- Task: carries the light of a row of level lamps to the top of a vacuum cleaner's control panel.
- Datum: the outer surface of the cover, a dome of 520 mm radius.
- Opening: a slot about 4.0 × 64.0 mm, narrowing upward by 0.6° a side. It passes through the cover, 2.5 mm thick, and a panel 1.5 mm thick on top of it. It is not square to the dome: across its 4 mm width the surface falls by 16° toward the cleaner's rear.
- Lamps: on a board about 11 mm below the lens, along the slot.
- Neighbours inside: two key guides, whose walls begin 38 mm either side of the slot's middle.
- It is put in from inside, and may be pressed by a finger or wiped with a damp cloth.
- Yearly need: 100,000.

The lens must pass light, fill the slot neatly and not fall out when someone presses on it. Polycarbonate is clear and tough, and this small solid shape is moulded in one shot.

The bar follows the slot's 0.6° taper with 0.1 mm of clearance on each side. Its top has the dome's curve and ends 1.5 mm above the cover, flush with the panel, so there is no edge to collect dirt.

Inside, a flange 1.5 mm thick reaches about 2.5 mm past the bar all round. It bears against the cover's underside, so a finger can push the lens in only against its glue, and the flange gives that glue its area. At 69 mm long it ends 34.5 mm from the middle, short of the key guides at 38 mm. The mould parts round this flange, so the seam stays hidden under the cover.

The model, in FreeCAD:

```python
"""Lens. z points up through the slot, whose middle is at x = -6, y = 0.

The cover's outer surface is crown(0), there 35.7 mm above z = 0.
"""

from math import radians, tan

import FreeCAD as App
import Part
from FreeCAD import Vector

WALL = 2.5
DRAFT = 0.6
CROWN_X = -150
CROWN_H = 56
CROWN_R = 520
PANEL_T = 1.5
KEY_X = -6
LENS = (4, 64)


def slope(angle):
    return tan(radians(angle))


CROWN = Vector(CROWN_X, 0, CROWN_H - CROWN_R)


def outline(x0, x1, y0, y1, z, r):
    """A rectangle at z with rounded corners."""
    centres = [
        Vector(x1 - r, y1 - r, z),
        Vector(x0 + r, y1 - r, z),
        Vector(x0 + r, y0 + r, z),
        Vector(x1 - r, y0 + r, z),
    ]
    arcs = [
        Part.makeCircle(r, centre, Vector(0, 0, 1), 90 * i, 90 * (i + 1))
        for i, centre in enumerate(centres)
    ]
    edges = []
    for arc, following in zip(arcs, arcs[1:] + arcs[:1]):
        start = arc.valueAt(arc.LastParameter)
        end = following.valueAt(following.FirstParameter)
        edges += [arc, Part.makeLine(start, end)]
    return Part.Wire(edges)


def bar(x0, x1, y0, y1, z0, z1, r):
    """A rectangle at z0 drawn to z1, narrowing by the draft."""
    less = abs(z1 - z0) * slope(DRAFT)
    start = outline(x0, x1, y0, y1, z0, r)
    end = outline(x0 + less, x1 - less, y0 + less, y1 - less, z1, r - less)
    return Part.makeLoft([start, end], True, True)


def crown(inset):
    # Turned on its side, so that the seam runs underneath
    sphere = Part.makeSphere(CROWN_R - inset)
    sphere.rotate(Vector(0, 0, 0), Vector(0, 1, 0), 90)
    sphere.translate(CROWN)
    return sphere


def lens_slot(grow, z0, z1):
    return bar(
        KEY_X - LENS[0] / 2 - grow,
        KEY_X + LENS[0] / 2 + grow,
        -LENS[1] / 2 - grow,
        LENS[1] / 2 + grow,
        z0,
        z1,
        r=1 + grow,
    )


flange = lens_slot(2.5, 24, 40).common(crown(WALL)).cut(crown(WALL + 1.5))

result = (
    lens_slot(0, 24, 40)
    .common(crown(-PANEL_T))
    .cut(crown(WALL + 1))
    .fuse(flange)
    .removeSplitter()
)
Part.show(result)
```
